A robot's bumper ends its travel on an upright sheet, the mast, which would fold back under a hard knock. Design the support behind it; each robot has two, so 4,000 a year.

Take the corner between the mast's rear face and the top of the floor sheet as datum. The floor's front edge is turned up behind the mast: this flange is 3 mm thick, reaches 33 mm up, and has an inner bend radius of 3 mm. The bumper's post strikes the front of the mast 186 mm up, in line with the support. From 204 mm up the mast has an opening that must stay free. On the floor, a battery stop begins 63 mm behind the mast's face. Under the floor, in line with each support, stands an upright plate 4.76 mm thick, the nose web, which is welded to the floor.

Load case: the full machine, 120 kg, stopped at 3 g on the two upper posts alone, which is 1.8 kN on each support. It must not yield. Indoors, dusty.

This is a cantilever from the floor, so I make it a flat gusset standing edge-on to the blow. It is laser-cut from 4.76 mm mild steel plate with no bends, to be welded in. It is 198 mm high, which covers the post and stops 6 mm short of the opening. The front edge steps back 3 mm for the floor's flange, and a 4 mm corner cut clears the bend. The depth follows the moment: 18 mm at the top, 43 mm lower down, and a foot that ends 58 mm behind the mast, 5 mm short of the battery stop. The weakest section lies just under the step, 43 mm deep and 152 mm below the blow: 1,766 × 152 / (4.76 × 43² / 6) = 183 MPa, against 235 for yield. That doesn't count any help from the mast.

CAD program (build123d, mm):

```python
"""Mast rib. It stands on the floor, over a nose web, and backs the mast up to the bumper's top posts; the pair yields at 4.5 kN there.

It is drawn in the robot's coordinates: y runs to the rear and z up, and the brief's datum lies at y = -519.96, z = 240.04."""

import math
from build123d import *

def rounded(points, grow=0.0, at=Plane.XY):
    """A face through corners (u, v) or (u, v, radius), moved outward by grow."""
    corners = [Vector(p[0], p[1]) for p in points]
    turn = math.copysign(1, sum(a.cross(b).Z for a, b in zip(corners, corners[1:] + corners[:1])))
    spots = []
    for k, p in enumerate(corners):
        a, b = (p - corners[k - 1]).normalized(), (corners[(k + 1) % len(corners)] - p).normalized()
        bend = math.atan2(a.cross(b).Z, a.dot(b))
        p = p + Vector(a.Y + b.Y, -a.X - b.X) * (turn * grow / (1 + a.dot(b)))
        if len(points[k]) < 3 or not points[k][2]:
            spots.append((p,))
            continue
        r = max(points[k][2] + grow * turn * math.copysign(1, bend), 0.5)
        t = r * math.tan(abs(bend) / 2)
        spots.append((p - a * t, p + (b - a).normalized() * (r / math.cos(bend / 2) - r), p + b * t))
    edges = []
    for here, then in zip(spots, spots[1:] + spots[:1]):
        if len(here) == 3:
            edges.append(Edge.make_three_point_arc(*here))
        if (then[0] - here[-1]).length > 1e-6:
            edges.append(Edge.make_line(here[-1], then[0]))
    return at * Face(Wire(edges))


def prism(points, at, low, high, grow=0.0, draft=0.0):
    """The outline from low to high over the plane; it is grown by grow on the plane, and narrows upward by draft degrees."""
    slope = math.tan(math.radians(draft))
    if not draft:
        return Solid.extrude(rounded(points, grow, at.offset(low)), at.z_dir * (high - low))
    return Solid.make_loft([rounded(points, grow - slope * h, at.offset(h)).outer_wire() for h in (low, high)], ruled=True)


def along_x(y, z, x=0, way=1):
    return Plane((x, y, z), (0, 1, 0), (way, 0, 0))


SHEET = 3.04
PLATE = 4.76
MAST_Y = -523
FLOOR_Z = 237
FLOOR_TOP = FLOOR_Z + SHEET
FLOOR_FLANGE = 36                            # the mast is screwed to it
TAB_Z = 449

back, flange = MAST_Y + SHEET, MAST_Y + 2 * SHEET
step, top = FLOOR_Z + FLOOR_FLANGE + 1, TAB_Z - 11

result = prism(((flange + 4, FLOOR_TOP), (back + 58, FLOOR_TOP), (back + 43, FLOOR_TOP + 43), (back + 18, top, 6), (back, top), (back, step), (flange, step), (flange, FLOOR_TOP + 4)), along_x(0, 0), 0, PLATE)
```
